Four long fasteners hold each cylinder of a motion platform together, clamping its barrel between two heads. With six cylinders on each of 20 platforms, 480 are needed a year.

- The rear head has blind M10 threads and takes 15 mm of the fastener.
- The front head begins 460 mm further on. It is 54 mm thick and has 11 mm through holes.
- Between them a valve block also surrounds the fasteners, with 11 mm holes.
- A standard M10 nut, 8.4 mm high, closes the joint on the front head.
- At the end of a runaway stroke the oil reaches 500 bar. Reckoned on the whole 40 mm bore that is 63 kN, shared by four, and the heads must not lift.
- Indoor use with some damp; the fastener is exposed between the heads.

Each rod sees 63/4 = 16 kN, and the joint must stay shut, so the preload has to be higher. At 35 N m the nut gives about 19 kN. On the thread's 58 mm² that is 328 MPa, which calls for a tempered steel: 42CrMo4.

The rod is cut from 9 mm wire, and the threads are rolled. Rolling raises a 9 mm blank to a full M10 thread, so nothing has to be turned along 544 mm of thin rod. It also leaves no cut grain at the thread's root, where the load swings.

Both ends have 25 mm of thread, so the rod fits either way round. At the rear 15 mm goes into the head. At the front 15 mm stands proud, enough for the nut and a few spare turns.

Zinc protects the bare length. The rods are baked after plating, because hydrogen from the bath can embrittle a tempered steel under steady tension.

The model, in build123d:

```python
"""Tie rod. z = 0 is its rear end, 15 mm inside the rear head; REAR_Z and FRONT_Z are where the two heads begin, measured from the cylinder's lower pin."""

from build123d import *

UP = (Align.CENTER, Align.CENTER, Align.MIN)
HEAD_L = 54
REAR_Z = 42
FRONT_Z = 556
REAR_TOP, FRONT_TOP = REAR_Z + HEAD_L, FRONT_Z + HEAD_L
TIE_D = 9
TIE_THREAD = 10
TIE_IN_HEAD = 15
TIE_PROUD = 15
TIE_THREAD_L = 25
TIE_ROD_L = FRONT_TOP + TIE_PROUD - REAR_TOP + TIE_IN_HEAD

with BuildPart() as rod:
    Cylinder(TIE_D / 2, TIE_ROD_L, align=UP)
    with Locations((0, 0, 0), (0, 0, TIE_ROD_L - TIE_THREAD_L)):  # rolled threads
        Cylinder(TIE_THREAD / 2, TIE_THREAD_L, align=UP)

result = rod.part
```
